Back covering over the end joint of a long finger, in a glove that bends the finger by air.
- Datum: the finger's middle joint; z to the fingertip, x across. The end joint is at z = 22 and bends 60°, its axis 9 mm below this piece.
- Finger pocket, sewn on round the edge: sides at x = ±11, tip at z = 43, outer corners 9.5 mm radius.
- The next strip toward the wrist laps on top and ends at z = 18.5. A clip is sewn through both at x = ±3, z = 9.5 and 12.5.
- A fingertip cap is sewn on at x = ±4, z = 26, 33 and 37.
- Stitches need 6 mm to any cut end.
- Pull along the finger: 14.6 N. Skin contact and sweat.
- 60,000 a year.

This piece carries a pull and yet has to lengthen over a bending joint. At 60° its middle, 10 mm from the axis, grows 1.05 × 10 = 10.5 mm, and only 13.5 mm lies free between the stitches at 12.5 and 26. A woven tape would block the joint, so it is 2 mm nylon-faced neoprene; whether it gives that much or creeps is to be tested. The pull is only 14.6 N / (23.2 × 2 mm) = 0.3 MPa.

It lies flat on the finger's back, so a steel-rule die cuts it in one stroke.

The wrist end is at z = 3.5, 6 mm behind the first stitch row, which gives a 15 mm lap. The width is 23.2 mm and the tip is at 43.6, so a 0.6 mm lip stands out round the pocket for the edge seam. The tip's corners have an 8.5 mm radius.

The model, in build123d:

```python
"""Tip strip."""

from build123d import *

LONG_FINGER = dict(radius=8.9, width=22, joint=22, mouth=-22, tip=43, nose=55, heel=24, rows=(26, 33, 37))
CLOTH = 2
BACK_Y = 9  # inner face of back panel and finger strips
SEAM_LIP = 0.6  # the strips stand out round the pockets
POCKET_EDGE_R = 7.5
LAP = 15
FOLD_PITCH = 2.25
FINGER_FOLDS = 6
CLIP_L = 6
NARROW_L = 3
SPAN_L = FINGER_FOLDS * FOLD_PITCH
SECTION_L = 2 * SPAN_L + CLIP_L + NARROW_L
COUPLINGS = [-25 + k * SECTION_L for k in range(2)]  # along every finger, between its joints


def pattern(outline):
    """Corners are x, z and the radius that rounds them."""
    with BuildSketch() as cut:
        Polygon(*[corner[:2] for corner in outline], align=None)
        for x, z, radius in outline:
            if radius:
                fillet(cut.vertices().sort_by_distance((x, z, 0))[0], radius)
    return cut.sketch


def tip_strip_outline(size):
    half, top, radius = size["width"] / 2 + SEAM_LIP, size["tip"] + SEAM_LIP, POCKET_EDGE_R + CLOTH - 1
    low = COUPLINGS[1] - LAP / 2
    return [(-half, low, 0), (half, low, 0), (half, top, radius), (-half, top, radius)]


outline = tip_strip_outline(LONG_FINGER)

with BuildPart() as cloth:
    with BuildSketch(Plane.XZ.offset(-BACK_Y)):
        add(pattern(outline))
    extrude(amount=CLOTH, dir=(0, 1, 0))

result = cloth.part
```
